- Two jobs behind a pump rotor: set the rotor's distance from the front shaft bearing, and keep liquid from a burst tube out of that bearing.
- Datum: the bearing's front face.
- Shaft: level, 9.97 mm, turning at 250 rpm.
- Bearing: inner ring 15.1 mm across; the outer ring and shield stand still.
- Rotor: its flat rear face belongs at 6.5 mm. An M4 end screw clamps rotor, ring and inner ring together.
- Housing: a still 15 mm bore round the shaft, opening at 4.5 mm into a wide floor. Screw heads lie flush in the floor, 18.5 mm from the axis.
- Liquid: water and dilute cleaner.
- Quantity: 300 a year.

The ring sits in the clamped stack, so its length is its main size: 6.5 mm, faced after parting off. The bore is 10 mm for an easy slide over the shaft.

Its sleeve is 14 mm across. That bears on the 15.1 mm inner ring without reaching the shield, and leaves 0.5 mm all round in the housing's bore. Liquid would creep through that gap, so the front end widens into a disc, 24 mm across and 1 mm thick. The disc covers the mouth of the bore, 1 mm in front of the floor, and liquid that comes down the rotor's back runs round its rim and drips off below. It turns too slowly to throw the liquid: at 250 rpm the acceleration at its rim is 8.2 m/s², less than gravity. What runs down the floor itself can still get behind the disc and into the gap, so after a burst the bearing must be checked, and changed if it is wet or runs rough.

I turn it in one piece from stainless 303, which stands water and cleaner and doesn't yield under the end screw. A rubber lip seal would close better, but it would add friction and a wearing part for a leak that is rare.

CAD program (CadQuery, mm):

```python
"""Splash ring. Spaces the rotor from the front bearing and sheds what a burst tube spills"""

import cadquery as cq

LEAD_IN = 0.3  # chamfer on the bore and the sleeve, at the bearing's end
B6000 = (10, 26, 8, 15.1)
SPLASH_D, SPLASH_T, SPLASH_SLEEVE_D, SPLASH_L = 24, 1, 14, 6.5

result = (
    cq.Workplane("XY")
    .circle(SPLASH_SLEEVE_D / 2)
    .extrude(SPLASH_L)
    .union(cq.Workplane("XY", origin=(0, 0, SPLASH_L)).circle(SPLASH_D / 2).extrude(-SPLASH_T))
    .cut(cq.Workplane("XY").circle(B6000[0] / 2).extrude(SPLASH_L))
    .faces("<Z")
    .edges()
    .chamfer(LEAD_IN)
)
```
